Closes the upper end of an air cylinder and lets the piston rod through. Heights in mm from the cap's underside, which rests on a step in the body.
- Body: a 34 mm seat, with a 35 mm circlip whose lower face is at 4.0. The joint is sealed by a 31.5 × 1.5 mm O-ring.
- Rod: 10 mm. It needs a U-cup seal, 10 × 14 × 3 mm, with its lips toward the cylinder, and a pressed-in bush of 12.04 mm, 5.8 mm long.
- The rod's spanner flats come down to 11.5 and must not enter the bush.
- Load: 664 N upward from 8 bar; a rubber stop 18 mm wide strikes the underside with 513 N.
- The cap must lift out once the circlip is off. 300 a year.

The rod must run true to the cylinder, so rim, O-ring groove, seal gland and bush seat are turned in one chucking, from 6061-T6 bar, and the cap is then anodised.

The rim is 33.9 mm in diameter, a loose fit that lifts out by hand, and 4 mm thick to fill the space under the circlip. Its groove is 31.6 mm in diameter, which squeezes the O-ring by 20 %.

The U-cup sits low, in a 14 mm gland 3.3 mm high behind a 1 mm lip, so the bush above it is outside the pressure. The 18 mm boss leaves 2 mm of wall round the gland. A 14 mm hub rises to 11 mm and holds the bush over its full length, 0.5 mm short of the rod's flats. The underside is flat where the rubber stop lands.

The part in OpenSCAD (millimetres):

```openscad
// End cap.

$fn = 96;

EDGE = 0.3;
SEAT_D = 34;
// rim and thickness
CAP_D = SEAT_D - 0.1;
CAP_T = 4;
HUB_D = 14;
HUB_H = 11;
CAP_GROOVE_D = 31.6;
CAP_GROOVE_Z = 0.9;
CAP_GROOVE_W = 2;
CAP_LIP_D = 10.5;
CAP_LIP_H = 1;
GLAND_D = 14;
GLAND_W = 3.3;
BOSS_D = 18;
BOSS_H = 5.8;
BUSH_SEAT_D = 12;
BUSH_L = 5.8;

r = CAP_D / 2;
groove_top = CAP_GROOVE_Z + CAP_GROOVE_W;
gland_top = CAP_LIP_H + GLAND_W;

// A turned outline from [radius, height] corners.
module cap() {
    rotate_extrude()
        polygon([
            [CAP_LIP_D / 2 + EDGE, 0],
            [r - EDGE, 0],
            [r, EDGE],
            [r, CAP_GROOVE_Z],
            [CAP_GROOVE_D / 2, CAP_GROOVE_Z],
            [CAP_GROOVE_D / 2, groove_top],
            [r, groove_top],
            [r, CAP_T],
            [BOSS_D / 2, CAP_T],
            [BOSS_D / 2, BOSS_H],
            [HUB_D / 2, BOSS_H],
            [HUB_D / 2, HUB_H],
            [BUSH_SEAT_D / 2 + EDGE, HUB_H],
            [BUSH_SEAT_D / 2, HUB_H - EDGE],
            [BUSH_SEAT_D / 2, HUB_H - BUSH_L],
            [CAP_LIP_D / 2, HUB_H - BUSH_L],
            [CAP_LIP_D / 2, gland_top],
            [GLAND_D / 2, gland_top],
            [GLAND_D / 2, CAP_LIP_H],
            [CAP_LIP_D / 2, CAP_LIP_H],
            [CAP_LIP_D / 2, EDGE]
        ]);
}

cap();
```
